Design the shaft that turns a decoy's head and holds it on. Datum: the lower end of the fixed acetal sleeve, z up.

- Sleeve: 9.0 mm bore, 16 mm long, with a 0.5 mm washer on top.
- Hub: sits on your shoulder at z = 16.5, bore 6.8 mm, pressed down by a 41 N spring, and slips on it when the head is forced. A washer, 6.4 mm bore and 1.6 mm thick, holds the spring with its underside at z = 27. A DIN 6799 clip, size 5, holds the washer.
- Servo horn below: 5 mm wide, 12 mm long, between z = −4.55 and −3.05, with a 7 mm round boss under it. It may stray 0.1 mm sideways and must carry no pull.
- O-ring, 6.3 × 1.5 mm, seals in the sleeve with little drag.

Torque is 0.1 N·m. Lifting by the head pulls 36 N and bends the shaft by up to 3.6 N·m at the hub. It works in damp air. Yearly need: 2,000.

Brass runs well in acetal, doesn't rust and cuts freely, so the spindle is turned from bar and only the horn's slot is milled. It is 36.3 mm long.

A collar of 12 × 5 mm sits 0.4 mm under the sleeve and takes the lift. Its end has a slot 5.3 mm wide and 3.2 mm deep for the horn, with a 7.8 mm recess round the boss. The horn can float sideways and up or down, so the servo sees torque alone.

The journal is 8.8 mm. Its groove is 6.36 mm across, which squeezes the O-ring by (1.5 − 1.32) / 1.5 = 12 %, light enough for a turning seal.

Even if the groove took all the bending, it would see 3,600 / 25.3 = 142 MPa, under half the yield of half-hard bar. Above the shoulder a 6.6 mm stub carries the hub. The tip drops to 6 mm for the washer, with a 5 mm groove 0.75 mm wide for the clip.

The part in OpenSCAD (millimetres):

```openscad
// Neck spindle. z = 0 is its own lower end, 5.4 below the lower end of the sleeve. Its collar bears under the sleeve when the duck is lifted by the head, and is slotted for the servo's horn. Its shoulder is the face of the slip clutch, and its tip is grooved for the clip.

$fn = 96;
eps = 0.01;

LEAD_IN = 0.4;
SLEEVE_BORE = 9;
SLEEVE_UP = 9.5;
SLEEVE_DOWN = 6.5;
SPINDLE_D = SLEEVE_BORE - 0.2;
END_PLAY = 0.4;
COLLAR_D = 12;
COLLAR_T = 5;
THRUST_T = 0.5;
STUB_D = 6.6;
STUB_LONG = 10.5;
// horn and spindle together float 0.25 a side, more than the 0.1 that the horn may stray
HORN_SLOT = 5.3;
HORN_SLOT_DEEP = 3.2;
HORN_RECESS_D = 7.8;
TIP_D = 6;
TIP_END = 1.6;
CLUTCH_WASHER_T = 1.6;
CLIP_GROOVE_D = 5;
CLIP_GROOVE_WIDE = 0.75;
CLIP_T = 0.7;
TIP_LONG = CLUTCH_WASHER_T + CLIP_T + TIP_END;
SPINDLE_LONG = COLLAR_T + END_PLAY + SLEEVE_DOWN + SLEEVE_UP + THRUST_T + STUB_LONG + TIP_LONG;
SEAL_GROOVE_D = 6.36;
SEAL_GROOVE_WIDE = 2;
SEAL_GROOVE_Z = 16;

// A solid of revolution about Z from [radius, z] corners.
module turned(points) {
    rotate_extrude() polygon(points);
}

module washer(bore, d, thick) {
    turned([[bore / 2, 0], [d / 2, 0], [d / 2, thick], [bore / 2, thick]]);
}

module horn_slot() {
    half = HORN_SLOT / 2;
    rotate([90, 0, 0])
        linear_extrude(2 * COLLAR_D, center = true)
            polygon([
                [-half - LEAD_IN, -eps], [half + LEAD_IN, -eps],
                [half + LEAD_IN, 0], [half, LEAD_IN], [half, HORN_SLOT_DEEP],
                [-half, HORN_SLOT_DEEP], [-half, LEAD_IN], [-half - LEAD_IN, 0]
            ]);
}

module spindle() {
    r = SPINDLE_D / 2;
    collar = COLLAR_D / 2;
    groove = SEAL_GROOVE_D / 2;
    stub = STUB_D / 2;
    shoulder = SPINDLE_LONG - TIP_LONG - STUB_LONG;
    tip = TIP_D / 2;
    step = SPINDLE_LONG - TIP_LONG;

    difference() {
        turned([
            [0, 0], [collar, 0], [collar, COLLAR_T], [r, COLLAR_T],
            [r, SEAL_GROOVE_Z], [groove, SEAL_GROOVE_Z],
            [groove, SEAL_GROOVE_Z + SEAL_GROOVE_WIDE], [r, SEAL_GROOVE_Z + SEAL_GROOVE_WIDE],
            [r, shoulder], [stub, shoulder], [stub, step - LEAD_IN], [tip, step],
            [tip, SPINDLE_LONG - LEAD_IN], [tip - LEAD_IN, SPINDLE_LONG], [0, SPINDLE_LONG]
        ]);
        translate([0, 0, SPINDLE_LONG - TIP_END - CLIP_GROOVE_WIDE])
            washer(CLIP_GROOVE_D, STUB_D, CLIP_GROOVE_WIDE);
        horn_slot();
        translate([0, 0, -eps])
            cylinder(d = HORN_RECESS_D, h = HORN_SLOT_DEEP + eps);
    }
}

spindle();
```
